The stationary core of a robot's largest joint drive holds motor, front shaft bearing and gear ring in line, and hangs in the arm's casting.

Datum: the gear ring's rear face; z toward the motor.

- Gear ring: 110 mm diameter, twelve M5 screws on a 100 mm circle from 0°, entering up to 8 mm.
- Casting: shelf face at z = 10, bore 107 mm. M5 screws from behind on a 118 mm circle at 30° pitch, with a 5 mm dowel at 3° in place of the one at 0°.
- Twelve M5 screws with 8.5 mm heads pass on a 132 mm circle, midway between those.
- Shaft seal 30 × 37 × 4; bearing 30 × 47 × 9, rear face at z = 15.
- Stator 100 mm diameter, z = 22 to 42, windings 6 mm beyond each end.
- Rear plate 101 mm diameter from z = 50, with three radial M3 threads at z = 57, 120° apart from 30° on. A cover of the same diameter begins at z = 66 and must be centred too.
- Torque: 346 N m.
- 1,200 a year.

Everything here is round and must share one axis, so I turn it from 6061 bar, which also carries the stator's heat to the casting.

The 130 mm flange takes the torque from gear to casting. On the 118 mm circle, 346 N m is 5.9 kN, or 533 N for each of eleven screws. A 3 mm rim reaches over the gear ring and centres it. Twelve scallops in the flange's edge let the passing screws and their driver through.

Behind the flange the body must fit the 107 mm bore. It is 106.86 mm where it is guided and 0.4 mm smaller beyond, so it slides in freely. Its wall is 3.2 mm round the stator and 2.7 mm at the rear.

Inside, the bores grow toward the rear: seal, bearing, then the stator against a 1.3 mm step, and last the 101 mm seat for plate and cover. Each part goes in from behind. Three countersunk holes take the plate's screws.

CAD program (build123d, mm):

```python
"""Motor housing 32. The brief's datum, the gear ring's rear face, lies at z = 50 here; +z runs toward the motor in both."""

import math
from dataclasses import dataclass
from build123d import *

SEAT_PLAY = 0.14  # on the diameter, where a cartridge enters a casting
BOND_PLAY = 0.06  # on the diameter, for retaining compound
PRESS = 0.03  # interference
LEAD_IN = 0.5
BOLTS = 12  # in each bolt circle of a joint
PLATE_SCREWS = 3
BOARD = 1.6
PITCH = {2: 0.4, 2.5: 0.45, 3: 0.5, 4: 0.7, 5: 0.8, 6: 1, 8: 1.25}
CLEAR = {2: 2.4, 2.5: 2.9, 3: 3.4, 4: 4.5, 5: 5.5, 6: 6.6, 8: 9}
CAP_HEAD = {2: (3.8, 1.5), 2.5: (4.5, 2), 3: (5.5, 2.5), 4: (7, 3), 5: (8.5, 4), 6: (10, 5), 8: (13, 6)}  # ISO 4762: head, key
SUNK_HEAD = {2: (4.48, 1.3), 2.5: (5.6, 1.5), 3: (6.72, 2), 4: (8.96, 2.5), 5: (11.2, 3)}  # ISO 10642: head, key
SUNK = 0.3  # a countersunk head below a round skin


@dataclass(frozen=True)
class Harness:
    """Loose cores on a ring, as they stand in a cable bush."""

    name: str
    core: float  # diameter of a power core
    plus: tuple  # angles of the motor rail's cores; the return's mirror them
    control: float  # angle of the control lead; the torque sensor's lead mirrors it
    ring: tuple  # radius in the bush, and where the cores lie together
    lug: tuple  # ring terminal: mm2, palm's width and thickness, reach from the screw, barrel's diameter and length

    angles = property(lambda h: (*h.plus, *(-angle for angle in h.plus), h.control))
    sizes = property(lambda h: (h.core,) * 2 * len(h.plus) + (CONTROL_LEAD,))
    radius = property(lambda h: h.ring[1] + h.core / 2)


TRUNK = Harness("Trunk", core=3, plus=(30, 90), control=150, ring=(3.8, 3.05), lug=(6, 9.5, 1.7, 18.25, 5.5, 8))  # base to J3: two cores of AWG 12 a pole
CONTROL_LEAD = 2.7


@dataclass(frozen=True)
class Cartridge:
    """One size of joint. z = 0 is the torque disc's face on the driven link; +z runs through gear and motor to the boards."""

    size: int  # of the strain wave gear
    ratio: int
    bolt: int  # thread of the three bolt circles
    disc: tuple  # thickness, hub radius, inner radius of the rim, spoke width, beam width
    ring: tuple  # crossed roller bearing: bore, race, outside, outer ring's width, outer bolt circle
    seam: float  # where the driven link ends
    spline: tuple  # circular spline: outside, width, bolt circle
    cup: tuple  # flexspline: length before the teeth, boss, boss thickness, bore, bolt circle, thread
    housing: tuple  # motor housing: outside, flange, flange thickness, mounting circle, front wall
    motor: tuple  # outside, stack, end winding, stator bore, rotor bore, slots, poles
    bearing: tuple  # motor bearings: bore, outside, width
    spring: tuple  # wave spring behind the rear one: waves in a turn, thickness
    seal: tuple  # shaft seal: outside, width
    shaft: tuple  # motor shaft: bore, seat of its magnet ring
    tube: tuple  # cable tube: outside, bore
    tube_seal: tuple  # in the wave generator's nose: outside, width
    tube_seat: float  # outside of the tube's rear bearing
    brake: tuple  # outside, height, screw circle
    lead: float  # diameter of the motor's lead
    lead_cores: tuple  # its loose cores: their diameter, then circle and count of each layer
    board: tuple  # drive board: outside, hole for the cable bush
    screws: tuple  # lengths: rim, spline, mounting, cup, carrier
    dowel: float  # length; it is as thick as the bolts
    gauge_board_x: float
    harness: tuple  # the one through the link, and the one through the joint
    terminals: tuple  # thread, radius and angle on the drive board: motor rail, return, and on the large board the feeder's motor rail, behind its fuse
    control_sockets: tuple  # x, y, angle, for each harness
    gauge_socket: tuple  # x, y, angle
    motor_socket: tuple  # size, with its plug

    rim = property(lambda j: j.disc[0] - DISC_STEP)
    spline_z = property(lambda j: j.disc[0] + j.cup[0])
    front_z = property(lambda j: j.spline_z + j.spline[1])
    seat_z = property(lambda j: j.front_z + j.housing[2])
    wall_z = property(lambda j: j.front_z + j.housing[4])
    stack_z = property(lambda j: j.wall_z + 1 + j.motor[2])
    plate_z = property(lambda j: j.stack_z + j.motor[1] + j.motor[2] + 2)
    plate = property(lambda j: j.bearing[2] + WAVE_SPRING + 2)
    brake_z = property(lambda j: j.plate_z + j.plate)
    carrier_z = property(lambda j: j.brake_z + BRAKE_FLANGE)
    shaft_end = property(lambda j: j.brake_z + j.brake[1] + 1 + ENCODER_RING)
    reader_z = property(lambda j: j.shaft_end + READ_GAP)
    tube_end = property(lambda j: j.reader_z + BOARD + READ_GAP + ENCODER_RING)
    tube_bearing = property(lambda j: (j.tube[0], j.tube_seat, TUBE_BEARING))
    tube_bearing_z = property(lambda j: j.tube_end - ENCODER_RING - RING_HUB - TUBE_BEARING)
    board_z = property(lambda j: j.tube_end + BOARD_SPACER)
    register = property(lambda j: j.motor[0] + 1)  # the motor housing's bore for rear plate and carrier
    cam_bore = property(lambda j: j.bearing[0] - 1)
    opening = property(lambda j: j.ring[4] / 2 - 1.5 * j.bolt)  # radius of the cable way in the driven link
    thread = property(lambda j: j.screws[0] - j.ring[3] - j.disc[0] + 1.5)  # depth of its tapped holes
    shelf = property(lambda j: j.screws[2] - j.housing[2])  # thickness of the flange that carries the cartridge


WAVE_SPRING = 3
BRAKE_FLANGE = 2
CARRIER_PILOT = 3
BOARD_SPACER = 3
READ_GAP = 2.7  # magnet ring to the reader's board; the heads stand 0.5 from the rings
ENCODER_RING, RING_HUB = 4, 1
TUBE_BEARING = 4  # width of the cable tube's rear bearing
SPLINE_PILOT = 3
DISC_STEP = 1.5  # the output bearing's outer ring sits over it
MOUNT_DOWEL = 3
PLATE_SCREW_ANGLE = 30
LARGE = Cartridge(size=32, ratio=120, bolt=5, disc=(12, 30.5, 46, 16, 6), ring=(88, 116, 142, 23, 132), seam=24, spline=(110, 14, 100), cup=(24, 54, 9, 26, 40, 8),
                  housing=(107, 130, 10, 118, 15), motor=(100, 20, 6, 75, 62, 24, 28), bearing=(30, 47, 9), spring=(5.5, 0.65), seal=(37, 4), shaft=(24, 27),
                  tube=(20, 18), tube_seal=(30, 4), tube_seat=27, brake=(68, 24, 76), lead=6, board=(88, 15), screws=(45, 40, 20, 20, 40), dowel=18,
                  gauge_board_x=46.5, gauge_socket=(-3.5, -36, 0), motor_socket=(21.7, 7.4, 17), lead_cores=(1.4, (1.8, 3), (4.6, 9)),
                  harness=(TRUNK, TRUNK), terminals=((5, 34, 45), (4, 34, -45), (3, 34, 72)), control_sockets=((10, -34, 180), (-3.5, 36.5, 0)))
FLIP = Rot(180, 0, 0)
DOWN = (Align.CENTER, Align.CENTER, Align.MAX)


def broken(points):
    """The corners of a half section; a third number chamfers that corner."""
    out = []
    for before, point, after in zip([points[-1], *points], points, [*points[1:], points[0]]):
        if len(point) == 2:
            out.append(point)
            continue
        for other in (before, after):
            share = point[2] / math.dist(point[:2], other[:2])
            out.append((point[0] + (other[0] - point[0]) * share, point[1] + (other[1] - point[1]) * share))
    return out


def half_section(points):
    """The sketch of a turned piece, from (radius, z) corners."""
    return Face(Wire.make_polygon([(r, 0, z) for r, z in broken(points)]))


def circle_of(diameter, count, z=0.0, start=0.0):
    return [Rot(0, 0, start + 360 * k / count) * Pos(diameter / 2, 0, z) for k in range(count)]


def radial(radius, angle, z):
    """A place on a round skin, with its z pointing outward."""
    return Rot(0, 0, angle) * Pos(radius, 0, z) * Rot(0, 90, 0)


def tapped(thread, depth):
    """Half section of a blind tapped hole below z = 0, with the tap drill's run-on and point."""
    core, end = (thread - PITCH[thread]) / 2, depth + 2 * PITCH[thread]
    return half_section([(0, 0), (thread / 2, 0), (thread / 2, -depth), (core, -depth), (core, -end), (0, -end - 0.6 * core)])


def countersunk(thread, depth):
    """Half section of a clearance hole for a countersunk head whose top is at z = 0."""
    head, hole = SUNK_HEAD[thread][0] / 2, CLEAR[thread] / 2
    return half_section([(0, 1.5), (head + 1.5, 1.5), (hole, hole - head), (hole, -depth), (0, -depth)])


def holes(section, places):
    """A hole of this half section at each place."""
    cutter = Solid.revolve(section, 360, Axis.Z)
    return [cutter.moved(place) for place in places]


def mounting_places(j, z=0.0):
    """A dowel takes the place of the first screw."""
    return circle_of(j.housing[3], BOLTS, z)[1:]


def mount_dowel_place(j, z=0.0):
    return Rot(0, 0, MOUNT_DOWEL) * Pos(j.housing[3] / 2, 0, z)


def motor_housing_profile(j):
    r, flange, pilot = (j.housing[0] - SEAT_PLAY) / 2, j.housing[1] / 2, j.spline[0] / 2
    stator, lip, nose, end = (j.motor[0] + BOND_PLAY) / 2, j.bearing[0] / 2 + 1, j.front_z - SPLINE_PILOT, j.carrier_z + CARRIER_PILOT
    guide, bearing_z = j.seat_z + j.shelf + 1, j.wall_z - j.bearing[2]
    return [(lip, j.front_z), (pilot, j.front_z), (pilot, nose, LEAD_IN), (flange, nose, LEAD_IN), (flange, j.seat_z, LEAD_IN), (r, j.seat_z), (r, guide), (r - 0.2, guide + 1), (r - 0.2, end, LEAD_IN),
            (j.register / 2, end, LEAD_IN), (j.register / 2, j.plate_z), (stator, j.plate_z), (stator, j.stack_z), (stator - 1.3, j.stack_z), (stator - 1.3, j.wall_z),
            (j.bearing[1] / 2, j.wall_z, LEAD_IN), (j.bearing[1] / 2, bearing_z), (j.seal[0] / 2, bearing_z, 0.3), (j.seal[0] / 2, j.front_z + 1.5), (lip, j.front_z + 1.5)]


def scallop_width(j):
    """The rim screws and their driver pass the motor housing's flange through these."""
    return CAP_HEAD[j.bolt][0] + 1.5


def plate_screw_places(j):
    return [radial(j.housing[0] / 2 - 0.2 - SUNK, PLATE_SCREW_ANGLE + 360 * k / PLATE_SCREWS, j.plate_z + j.plate / 2) for k in range(PLATE_SCREWS)]


def spline_grip(j):
    """How far the spline's screws go into the motor housing."""
    return 1.5 * j.bolt + 0.5


j = LARGE

with BuildPart() as part:
    revolve(half_section(motor_housing_profile(j)), Axis.Z)
    with BuildSketch(Plane.XY.offset(j.seat_z)):
        with PolarLocations(j.ring[4] / 2 + 5, BOLTS, 180 / BOLTS):
            SlotCenterToCenter(10, scallop_width(j))
    extrude(amount=-j.housing[2] - SPLINE_PILOT, mode=Mode.SUBTRACT)
    with Locations(mounting_places(j, j.seat_z)):
        Cylinder(j.bolt / 2, j.housing[2] + SPLINE_PILOT, align=DOWN, mode=Mode.SUBTRACT)
    with Locations(mount_dowel_place(j)):
        Hole((j.bolt - PRESS) / 2)
    add(holes(tapped(j.bolt, spline_grip(j) + 1), [p * FLIP for p in circle_of(j.spline[2], BOLTS, j.front_z)]), mode=Mode.SUBTRACT)
    add(holes(countersunk(3, 4), plate_screw_places(j)), mode=Mode.SUBTRACT)

result = part.part
```
